A model boat's air rudder is turned by a pushrod, and this spacer carries the rod's horn clear of the rudder plate. Take the plate's outer face as datum. The horn's eye must stand 37.5 mm out. The horn is a bought cone with a 12 mm base, an M3 thread 7 mm deep in that base, and its eye 18.5 mm from it. An M3 screw can come through the plate from behind. When the steering servo stalls, the rod pulls or pushes fore and aft at the eye with 90 N. The spacer works outdoors in spray, and five are needed each year.

The eye's 37.5 mm less the horn's 18.5 leaves a post 19 mm long. I make it 12 mm in diameter to match the horn's base, with a 0.5 mm chamfer at that end.

At stall, 90 N × 37.5 mm gives 3.4 N·m at the foot. Printed upright, the post would take that across its layers, which is their weak direction. So one long M3 screw runs through a 3.4 mm bore from the plate into the horn and clamps everything. To keep the post from tipping over its 6 mm foot radius, the screw needs about 560 N. At 1 kN it presses the PETG with 10 MPa. The stall bends the foot with 20 MPa, so the screw halves the pull across the layers to about 10 MPa.

A plain cylinder with a hole prints upright without support.

CAD program (CadQuery, mm):

```python
"""Tiller post."""

import cadquery as cq

CLEAR = {2: 2.4, 3: 3.4, 4: 4.5, 5: 5.5}  # clearance holes by thread
LEAD_IN = 0.5
TILLER_D, TILLER_L = 12, 19

result = (
    cq.Workplane("XY")
    .circle(TILLER_D / 2)
    .extrude(TILLER_L)
    .faces(">Z")
    .edges()
    .chamfer(LEAD_IN)
    .faces(">Z")
    .workplane()
    .hole(CLEAR[3])  # one screw through rudder, post and horn keeps its layers pressed together
)
```
